- Holds a flat photoelectric sensor that looks up for pallets from inside the bumper of a warehouse shuttle.
- Datum: the bumper's upright inner face and the rail top.
- Bumper: two M4 threads, 16 mm apart, at height 85.
- Sensor: 25 g, 20 mm wide, underside at height 104. Its two M3 threads open downward, 14 and 26 mm from the bumper, midway between the M4 threads.
- A chain moves below the sensor. It rises to height 97 and comes no nearer than 17 mm to the bumper.
- Indoor dust, and shocks when the shuttle is knocked.
- 600 needed a year.

A level seat 19 mm above two screws in an upright face calls for a plain angle. I cut it by laser from 2.5 mm DC01, bend it once and powder coat it.

The shelf's upper face lies at height 104 and its underside at 101.5, 4.5 mm above the chain's highest position. The sensor's screws go in from below, and their M3 button heads, 1.65 mm high, still clear the chain by 2.8 mm. The shelf reaches 32 mm from the bumper, 6 mm past the farther sensor screw; the rest of the light sensor can overhang. The upright leg ends at height 78, well outside the chain's path.

The 28 mm width leaves 6 mm from each M4 hole's centre to the edge. The holes are 4.5 and 3.4 mm, ordinary clearance for M4 and M3, and the outer corners are rounded to 2 mm.

CAD program (FreeCAD, mm):

```python
"""Sensor bracket. Y is the height over the rail top, and Z points inward from the bumper's inner face."""

import FreeCAD as App
import Part
from FreeCAD import Vector
from math import cos, radians, sin

CLEARANCE = {2.5: 2.9, 3: 3.4, 4: 4.5, 5: 5.5, 6: 6.6, 8: 9, 10: 11}
HALF_LENGTH = 600
SHOULDER_T = 2
BUMPER_T = 6
BUMPER_X = HALF_LENGTH - SHOULDER_T
PALLET_EYE_Z = 104
BRACKET_T = 2.5
BRACKET_SCREWS, PALLET_EYE_SCREWS = [(y, 85) for y in (-8, 8)], (566, 578)
BRACKET_X, BRACKET_WIDE = BUMPER_X - BUMPER_T, 28


def bent_profile(low, high, top, t, x):
    """The side face of the bracket at x: a wall up from low and a shelf out to high, with a bend of one thickness' radius."""
    y, z = top - 2 * t, 2 * t

    def on_bend(r, angle):
        return Vector(x, y + r * sin(radians(angle)), z - r * cos(radians(angle)))

    outer = [on_bend(2 * t, a) for a in (0, 45, 90)]
    inner = [on_bend(t, a) for a in (90, 45, 0)]
    foot = [Vector(x, low, t), Vector(x, low, 0)]
    tip = [Vector(x, top, high), Vector(x, top - t, high)]
    edges = [
        Part.LineSegment(foot[1], outer[0]).toShape(),
        Part.Arc(*outer).toShape(),
        Part.LineSegment(outer[2], tip[0]).toShape(),
        Part.LineSegment(tip[0], tip[1]).toShape(),
        Part.LineSegment(tip[1], inner[0]).toShape(),
        Part.Arc(*inner).toShape(),
        Part.LineSegment(inner[2], foot[0]).toShape(),
        Part.LineSegment(foot[0], foot[1]).toShape(),
    ]
    return Part.Face(Part.Wire(edges))


def make_sensor_bracket():
    low, high = BRACKET_SCREWS[0][1] - 7, BRACKET_X - (PALLET_EYE_SCREWS[0] - 6)
    profile = bent_profile(low, high, PALLET_EYE_Z, BRACKET_T, -BRACKET_WIDE / 2)
    bracket = profile.extrude(Vector(BRACKET_WIDE, 0, 0))

    # The corners at the free ends are the only edges as long as the sheet is thick
    bracket = bracket.makeFillet(2, [e for e in bracket.Edges if abs(e.Length - BRACKET_T) < 1e-4])

    holes = [Part.makeCylinder(CLEARANCE[4] / 2, BRACKET_T + 2, Vector(x, y, -1)) for x, y in BRACKET_SCREWS]
    holes += [
        Part.makeCylinder(CLEARANCE[3] / 2, BRACKET_T + 2, Vector(0, PALLET_EYE_Z - BRACKET_T - 1, BRACKET_X - x), Vector(0, 1, 0))
        for x in PALLET_EYE_SCREWS
    ]
    return bracket.cut(holes)


result = make_sensor_bracket()
Part.show(result)
```
